- Holds one side of a small pilot camera in the nose of a quadcopter and lets a hand set its tilt.
- It goes into a window in a wall 2 mm thick. Window corners from the tilt axis, with their radii: (0, −8, 1.9), (±3.2, 1, 15), (±6.1, 6.9, 1.6), (0, 9.8, 9).
- It must stay in place with the camera out.
- The two walls' inner faces are 22 mm apart; the camera is 19 mm wide.
- The camera has two M2 side screws, one on the tilt axis and one 6 mm from it. The second swings 25° each way from the window's middle line.
- Vibration from motors at up to 30,000 rpm, and crashes.
- The workshop cannot print soft plastics. 600 a year.

Staying in place without a fastener calls for a squeeze, so the piece should be soft. I mould it in TPU, as soft printing is not available. The plug is 0.15 mm larger than the window all round. It is 2.4 mm long, and its last 0.4 mm is chamfered, so it starts easily and comes just through the wall.

A flange 1.2 mm wider than the window stops it on the camera's side. At 1.4 mm thick, two flanges leave 22 − 2.8 = 19.2 mm for the 19 mm camera, and the side screws draw up the rest.

The screw on the axis has a 2.2 mm hole. The other runs in a 2.2 mm slot on a 6 mm radius, 50° long. Tightening both screws holds the tilt by friction.

The part in CadQuery (millimetres):

```python
"""Camera insert."""

import math

import cadquery as cq

SIDE_T = 2.0
M2_CLEAR = 2.2
GRIP = 0.15  # squeeze of a push fit, a side
INSERT_OUTLINE = [(0, -8, 1.9), (3.2, 1, 15), (6.1, 6.9, 1.6), (0, 9.8, 9), (-6.1, 6.9, 1.6), (-3.2, 1, 15)]
INSERT_PROUD, INSERT_FLANGE, INSERT_FLANGE_T = 0.4, 1.2, 1.4  # 19.2 between the flanges, for a 19 mm camera
TILT_SLOT_R, TILT_SLOT_ARC = 6.0, 50.0  # the slot lets a hand tilt the camera 25 degrees each way from the window's middle line
PAST = 40.0  # a cut of this length runs clear through a small piece


def profile(corners, grow):
    """The outline of a polygon with rounded corners, grown all round."""
    points = [c[:2] for c in corners]
    sketch = cq.Sketch().polygon(points + points[:1])
    for x, y, radius in corners:
        sketch = sketch.vertices(cq.selectors.NearestToPointSelector((x, y, 0))).fillet(radius).reset()
    return cq.Workplane("XY").add(sketch.wires().val()).toPending().offset2D(grow)


flange = profile(INSERT_OUTLINE, INSERT_FLANGE).extrude(-INSERT_FLANGE_T)
plug = profile(INSERT_OUTLINE, GRIP).extrude(SIDE_T + INSERT_PROUD).faces(">Z").chamfer(INSERT_PROUD)

# M2 side screws of a micro FPV camera
pivot = cq.Workplane("XY").circle(M2_CLEAR / 2).extrude(PAST, both=True)
swing = math.radians(TILT_SLOT_ARC / 2)
swing_x, swing_y = TILT_SLOT_R * math.sin(swing), TILT_SLOT_R * math.cos(swing)
tilt_slot = (
    cq.Workplane("XY")
    .moveTo(swing_x, swing_y)
    .threePointArc((0, TILT_SLOT_R), (-swing_x, swing_y))
    .offset2D(M2_CLEAR / 2)
    .extrude(PAST, both=True)
)

result = flange.union(plug).cut(pivot).cut(tilt_slot)
```
